Keeps two crank shafts in step under a cart's lifting beam, where one motor drives only the first shaft.
- Crank pins: 12 mm shoulder screws, 140 mm apart, 12 mm long under the head.
- Each runs in a flanged plain bush: 14 mm outside, 8 mm long in its seat, flange 20 × 1 mm.
- With the lift down, a wheel lies 22 mm below the line of the pins and the beam's plate 28 mm above it.
- The rod carries as much force as the second shaft carries load. The beam rests on pins 46 mm to one side of its middle and, at the second shaft, 94 mm to the other. At worst a 150 kg trolley stands 150 mm from the middle, on the second shaft's side; the beam's own 25 kg act at its middle.
- The motion is slow, 72° to and fro. No lubrication.
- Six a train, 240 a year.

The worst load on the second shaft is (1,472 × 196 + 245 × 46) / 140 = 2.1 kN, and the rod has to pass it on.

A flat link from 10 mm S355 plate does this easily. The eyes are 28 mm across with 14 mm holes, so 14 × 10 = 140 mm² remains beside a bush, at 15 MPa. The bar between them is 20 mm high. At 140 mm long it is too stocky to buckle.

The thickness follows from the pins: 10 mm of link and 1 mm of bush flange leave 1 mm of side play on a 12 mm shoulder. The bar reaches 10 mm below the line of the pins, which leaves 12 mm over the wheel.

The profile is laser cut, without the two holes. Only these are machined, drilled and reamed in one clamping on a mill, because their fit and spacing decide whether the shafts run free. A reamer alone would follow a laser-cut hole and leave the spacing as it was. The finish is blackening, which adds almost nothing to the bores.

CAD program (FreeCAD, mm):

```python
"""Coupling rod."""

import math

import FreeCAD as App
import Part
from FreeCAD import Vector

LIFT_Y = 70
CRANK_NOSE = 28
LINK_BUSH = (14, 20, 1, 8)
LINK_T = 10
ROD_W = 20
SIDES = (1, -1)

nose_r = CRANK_NOSE / 2
half_w = ROD_W / 2
# where the straight sides of the rod meet the round ends
neck_x = LIFT_Y - math.sqrt(nose_r**2 - half_w**2)

a = Vector(-neck_x, -half_w, 0)
b = Vector(neck_x, -half_w, 0)
c = Vector(neck_x, half_w, 0)
d = Vector(-neck_x, half_w, 0)

outline = Part.Wire([
    Part.LineSegment(a, b).toShape(),
    Part.Arc(b, Vector(LIFT_Y + nose_r, 0, 0), c).toShape(),
    Part.LineSegment(c, d).toShape(),
    Part.Arc(d, Vector(-LIFT_Y - nose_r, 0, 0), a).toShape(),
])
link = Part.Face(outline).extrude(Vector(0, 0, LINK_T))

for side in SIDES:
    link = link.cut(
        Part.makeCylinder(LINK_BUSH[0] / 2, LINK_T + 2, Vector(side * LIFT_Y, 0, -1))
    )

result = link
Part.show(result)
```
